On two of the drone's motors a fixed tube passes through the hollow rotor shaft and carries a spray lance below. I need the piece that holds this tube in the motor's base, concentric with the shaft.

Measure from the base's end face. Its bore is 36.98 mm, with a 0.5 mm chamfer at the mouth. The turning shaft, 21 mm inside, starts 21 mm in. The tube is 19 mm outside and runs in through the bore; it leaves only 1 mm all round inside the shaft. Its upper end stands 3 mm outside the face, where a space 50 mm across is free.

The lance weighs about 0.5 kg. At worst it pulls sideways with 10 N, 260 mm beyond the face, which makes 2.6 N m. The joint is permanent and lives in damp air and vibration. Make 100,000 a year.

Concentricity decides this one: the tube has only 1 mm of air inside a spinning shaft. Bore and outside are therefore turned in one chucking, from 6061-T6 tube.

The spigot is 37.04 mm across, a 0.06 mm press in the base. It is 16 mm long, and its last millimetre tapers to start it straight. It ends 5 mm short of the turning shaft. A flange 42 mm across and 3 mm thick stops it on the base's face, so the press needs no depth gauge and the collar can't creep inward.

The bore is 19.1 mm, which leaves a glue line of 0.05 mm round the tube. It runs the full 19 mm, flange included, and so ends level with the tube. Over that length the 2.6 N m becomes a couple of roughly 200 N, spread over 1130 mm² of bond.

The model, in CadQuery:

```python
"""Spindle collar. z points into the base, which is down on the drone; the base's end face lies at z = 30."""

import cadquery as cq

COLLAR_PROFILE = [(9.55, 27), (21, 27), (21, 30), (18.52, 30), (18.52, 45), (17.9, 46), (9.55, 46)]


def turned(profile):
    """A profile of (radius, z) revolved about Z."""
    return cq.Workplane("XZ").polyline(profile).close().revolve(360, (0, 0), (0, 1))


collar = turned(COLLAR_PROFILE)

result = collar
```
